This is the middle of a servo motor's housing, round the wound stator. It joins the front flange to the rear bearing bracket and sheds the winding's heat. The datum is its front face; angles run anticlockwise from the right, seen from the rear.

- Front: spigot 118 mm, 4.5 mm long; four M5 screws at radius 68 mm, at 29°, 119°, 209° and 299°.
- Rear, at 66 mm: spigot 120 mm, 4.5 mm long; M5 screws at the same four places and at 151° and 331°.
- Stator: steel, 119.7 mm outside, from 11 to 59 mm. It must not turn under 21.5 N m at 110 °C.
- Both spigots must run true to the stator bore.
- Four M8 bolts with 16 mm washers pass the corners on a 145 mm circle, at 45°.
- Neighbouring motors stand at a 145 mm pitch.
- Coolant splash: flange and bracket each carry an O-ring on the spigot, which seals in the frame's seat. 20,000 a year.

One section runs the whole length, so I extrude it in 6063-T6, which conducts heat well, and saw it to 67 mm. The corner reliefs come free in the section and leave a radius of 8.5 mm round each M8 bolt.

The stator bore is 119.5 mm, 0.2 mm under the stator. Heated to 180 °C, the frame opens by about 0.45 mm and drops over it. At 110 °C about 0.08 mm of grip is left, so no dowel is needed. The 118 mm front bore leaves a shoulder 0.75 mm wide at 11 mm, which stops the stator.

The rear seat is 120 mm, so the stator passes it freely. Both seats get their last cut with the stator in place. In the same clampings the two ends are faced, to 66 mm over all, because a sawn end is not square enough to line up the bearings. Threads are 13 mm deep. Round the rear seat the wall is thinnest, about 3.6 mm, under the shallow grooves on top and bottom. Outside the M5 threads at the sides, about 1.7 mm remain.

The part in CadQuery (millimetres):

```python
"""Frame."""

import math
import cadquery as cq

STOCK = 0.6
LEAD_IN = 0.5
PITCH = {2.5: 0.45, 3: 0.5, 4: 0.7, 5: 0.8, 8: 1.25}
TAP_RUN_OUT = 2  # pitches of plain hole under a thread
DRILL_POINT = 140
SPIGOT_L = 4.5
SQUARE = 130
FRAME_S = 12
BRACKET_S = 78
FRAME_L = BRACKET_S - FRAME_S
CROWN_R, TOP_HALF, SHELF_H, RELIEF_R, EDGE_R = 400, 42, 40, 14, 1.5
TIE_R, TIE_ANGLE = 68, 29
TIE_ANGLES = [TIE_ANGLE + 90 * k for k in range(4)]
SHORT_ANGLES = [180 - TIE_ANGLE, 360 - TIE_ANGLE]
TIE_TAP = 13
TOP_GROOVES, TOP_GROOVE_W, TOP_GROOVE_DEPTH = (13, 19.5, 26), 4, 2.5  # the underside has the same
SIDE_GROOVE_H, SIDE_GROOVE_W, SIDE_GROOVE_X, FRAME_EDGE_R = 25, 7, 61.5, 0.6
FRAME_BORE, STATOR_D, SEAT_D = 118, 119.5, 120  # the spigot seats at both ends are finished after the stator is shrunk in, on a mandrel in its bore
STACK_S = 23


def circle_of(r, angles, z=0):
    """Places on a circle."""
    return [(r * math.cos(math.radians(a)), r * math.sin(math.radians(a)), z) for a in angles]


def lean(depth, angle):
    return depth * math.tan(math.radians(angle))


def turned(points):
    """A half section in X and Z, revolved about Z."""
    return cq.Workplane("XZ").polyline(points).close().revolve(360, (0, 0, 0), (0, 1, 0))


def skim(contour, z_free):
    """What the lathe takes off between a contour and the free side."""
    return turned([*contour, (contour[-1][0], z_free), (contour[0][0], z_free)])


def tapped_hole(d, depth):
    """A blind thread along -Z with its tap drill and point."""
    core, end = (d - PITCH[d]) / 2, -depth - TAP_RUN_OUT * PITCH[d]
    return turned([(0, 0), (d / 2, 0), (d / 2, -depth), (core, -depth), (core, end), (0, end - lean(core, 90 - DRILL_POINT / 2))])


def is_relief_corner(edge):
    center = edge.Center()
    return abs(center.x) < TOP_HALF + 1 and abs(center.y) < SHELF_H + 1


def frame_body():
    """Flat top and bottom, crowned sides, corners relieved for the mounting bolts."""
    half, relief = SQUARE / 2, SQUARE / 2
    corner = half - CROWN_R + math.sqrt(CROWN_R**2 - half**2)
    reliefs = (
        cq.Workplane("XY")
        .rarray(2 * TOP_HALF + relief, 2 * SHELF_H + relief, 2, 2)
        .rect(relief, relief)
        .extrude(FRAME_L)
    )
    return (
        cq.Workplane("XY")
        .moveTo(corner, -half)
        .threePointArc((half, 0), (corner, half))
        .lineTo(-corner, half)
        .threePointArc((-half, 0), (-corner, -half))
        .close()
        .extrude(FRAME_L)
        .cut(reliefs)
        .edges("|Z")
        .filter(lambda e: not is_relief_corner(e))
        .fillet(EDGE_R)
        .edges("|Z")
        .filter(is_relief_corner)
        .fillet(RELIEF_R)
    )


def grooves(dx, dy, width, height):
    """Four rounded bars, the full length of the frame."""
    return (
        cq.Workplane("XY")
        .rarray(dx, dy, 2, 2)
        .rect(width, height)
        .extrude(FRAME_L)
        .edges("|Z")
        .fillet(FRAME_EDGE_R)
    )


SHOULDER_Z, EXTRUDED_R = STACK_S - FRAME_S, FRAME_BORE / 2 - STOCK
FRAME_REAR = [(SEAT_D / 2 + LEAD_IN, FRAME_L), (SEAT_D / 2, FRAME_L - LEAD_IN), (SEAT_D / 2, FRAME_L - SPIGOT_L - LEAD_IN), (STATOR_D / 2, FRAME_L - SPIGOT_L - 3 * LEAD_IN),
              (STATOR_D / 2, SHOULDER_Z), (EXTRUDED_R - LEAD_IN, SHOULDER_Z)]
FRAME_FRONT = [(FRAME_BORE / 2 + LEAD_IN, 0), (FRAME_BORE / 2, LEAD_IN), (FRAME_BORE / 2, SHOULDER_Z + 1), (EXTRUDED_R - LEAD_IN, SHOULDER_Z + 1)]

frame = frame_body()
for x in TOP_GROOVES:
    frame = frame.cut(grooves(2 * x, SQUARE, TOP_GROOVE_W, 2 * TOP_GROOVE_DEPTH))
frame = frame.cut(grooves(SQUARE, 2 * SIDE_GROOVE_H, SQUARE - 2 * SIDE_GROOVE_X, SIDE_GROOVE_W))
frame = frame.cut(cq.Workplane("XY").circle(EXTRUDED_R).extrude(FRAME_L))
frame = frame.cut(skim(FRAME_REAR, FRAME_L + 1)).cut(skim(FRAME_FRONT, -1))

rear_tap = tapped_hole(5, TIE_TAP)
front_tap = rear_tap.rotate((0, 0, 0), (1, 0, 0), 180)
for place in circle_of(TIE_R, TIE_ANGLES):
    frame = frame.cut(front_tap.translate(place))
for place in circle_of(TIE_R, TIE_ANGLES + SHORT_ANGLES, FRAME_L):
    frame = frame.cut(rear_tap.translate(place))

result = frame
```
